On the front of a chest, uprights meet long horizontal rails. We want a visible iron there that guards the joint and helps to keep it shut when the chest is carried; about 50 N then tries to draw the upright out of the rail.

All front faces are flush. Rail and upright each show 21 mm of width, and the upright runs at least 120 mm from the rail. Drawers slide out close along both sides of the upright and must not touch the iron. At the lower joints they also slide over the rail's top edge, so the iron has to stay 1 mm or more below it there; it may overlap the base under the rail by up to 2 mm.

The wood is hard and at least 40 mm deep behind the face. Make it 480 a year, one pattern for upper and lower joints, black like the other ironwork.

A flat T does the job: its arms lie along the rail and its stem along the upright. It is cut by laser from 1 mm DC01 sheet, tumbled to take off the burr and blackened. A flat piece needs no die or bending.

All limbs are 20 mm wide. On a 21 mm upright that leaves 0.5 mm on either side for the drawers to pass. At the lower joint the strap can sit 2 mm under the running edge and lap 1 mm onto the base.

The arms are 112 mm long overall and the stem ends 56 mm from their centre line. Four 2 mm holes take round-head nails: one at the crossing and one in each limb, 47.5 mm out and 8.5 mm from its end. The stem's nail carries the 50 N in shear: 50 / 1.54 mm² = 32 MPa. Turned over, the same piece fits both joints.

The model, in FreeCAD:

```python
"""Tee strap."""

import FreeCAD as App
import Part
from FreeCAD import Vector

BOARD = 21
SHEET = 1
BAND = 20
LEG = 66
STRAP_L = 112
NAIL_HOLE = 2
NAIL_FROM_END = 8
NAIL_IN, NAIL_OUT = BOARD / 2, LEG - NAIL_FROM_END
NAIL_PITCH = NAIL_OUT - NAIL_IN

STRAP_NAILS = [(-NAIL_PITCH, 0), (0, 0), (NAIL_PITCH, 0)]
TEE_NAILS = STRAP_NAILS + [(0, -NAIL_PITCH)]

strap = Part.makeBox(STRAP_L, BAND, SHEET, Vector(-STRAP_L / 2, -BAND / 2, 0))
leg = Part.makeBox(BAND, STRAP_L / 2, SHEET, Vector(-BAND / 2, -STRAP_L / 2, 0))
tee = strap.fuse(leg).removeSplitter()

for x, y in TEE_NAILS:
    tee = tee.cut(Part.makeCylinder(NAIL_HOLE / 2, SHEET, Vector(x, y, 0)))

result = tee
Part.show(result)
```
